Three joints of the robot are driven by belts from 60 mm servo motors. Each motor needs a mount that can be shifted to tension its belt and then locked.

Take the motor's axis and front face as datum. The motor has a 50 mm pilot, 3 mm high, and four holes for M5 screws on a 70 mm circle, at 45° to its sides; the screws come from the motor's side. In the robot, four M4 threads wait in a rectangle, 32 mm along the direction of tensioning and 74 mm across it. In two of the joints the motor hangs through a window, 65 mm along and 62 mm across. In one of these two the belt runs at 23.5° to the direction of tensioning. In the third joint there is no window: the threads lie in the ends of four hexagonal spacers, 8 mm across flats, which stand in front of the mount.

The belt runs 22.5 mm in front of the motor's face and pulls with up to 150 N in service. It needs 3 mm of adjustment. The heaviest motor weighs 1.5 kg. We need 600 a year.

The belt's pull must not tilt or shift the motor, so I use a flat plate of 6061-T6, milled, 6 mm thick and 62 × 84 mm. It overlaps the window by 11 mm on both sides and rests there on its full length. In the third joint it bears on the four spacers. The belt pulls 16.5 mm in front of their ends, and 150 N × 16.5 mm / 32 mm is 77 N on a pair of screws, far less than their preload.

A 50 mm bore centres the motor. Four M5 threads lie around it, and 6 mm of plate gives the screws 5 mm of grip with no nuts behind.

Four slots, 4.5 mm wide, let the plate slide 3 mm in the direction of tensioning. The play of the screws makes this 3.5 mm, which gives the slanting belt 3.5 × cos 23.5° = 3.2 mm. They lie outside the motor's body, so their screws can be reached with the motor in place. One screw beside the slanting belt needs a ball-ended key: it lies 27.6 mm from the belt's middle line, and the belt's back lies at 26.6 mm. The belt is tensioned by pulling the plate, and the four M4 screws then hold it by friction.

The corners are rounded to 7 mm.

The model, in CadQuery:

```python
"""Motor plate."""

import cadquery as cq

LEAD = 0.5  # lead-in of seats and spigots
TAKE_UP = 3

length, width, thick = 62, 84, 6
corner = 7
pilot = 50
screw_circle, screw = 70, 5
slot_length, slot_width = 32, 74
slot_clear = 4.5

plate = (
    cq.Workplane("XY")
    .box(length, width, thick, centered=(True, True, False))
    .edges("|Z")
    .fillet(corner)
)

# pilot bore, with its lead-in on the underside
plate = (
    plate.faces(">Z")
    .workplane(origin=(0, 0, thick))
    .hole(pilot)
    .faces("<Z")
    .edges("%CIRCLE")
    .edges(cq.selectors.RadiusNthSelector(-1))
    .chamfer(LEAD)
)

# motor screws
plate = (
    plate.faces(">Z")
    .workplane(origin=(0, 0, thick))
    .polarArray(screw_circle / 2, 45, 360, 4)
    .hole(screw)
)

# take-up slots
result = (
    plate.faces(">Z")
    .workplane(origin=(0, 0, thick))
    .rarray(slot_length, slot_width, 2, 2)
    .slot2D(TAKE_UP + slot_clear, slot_clear)
    .cutThruAll()
)
```
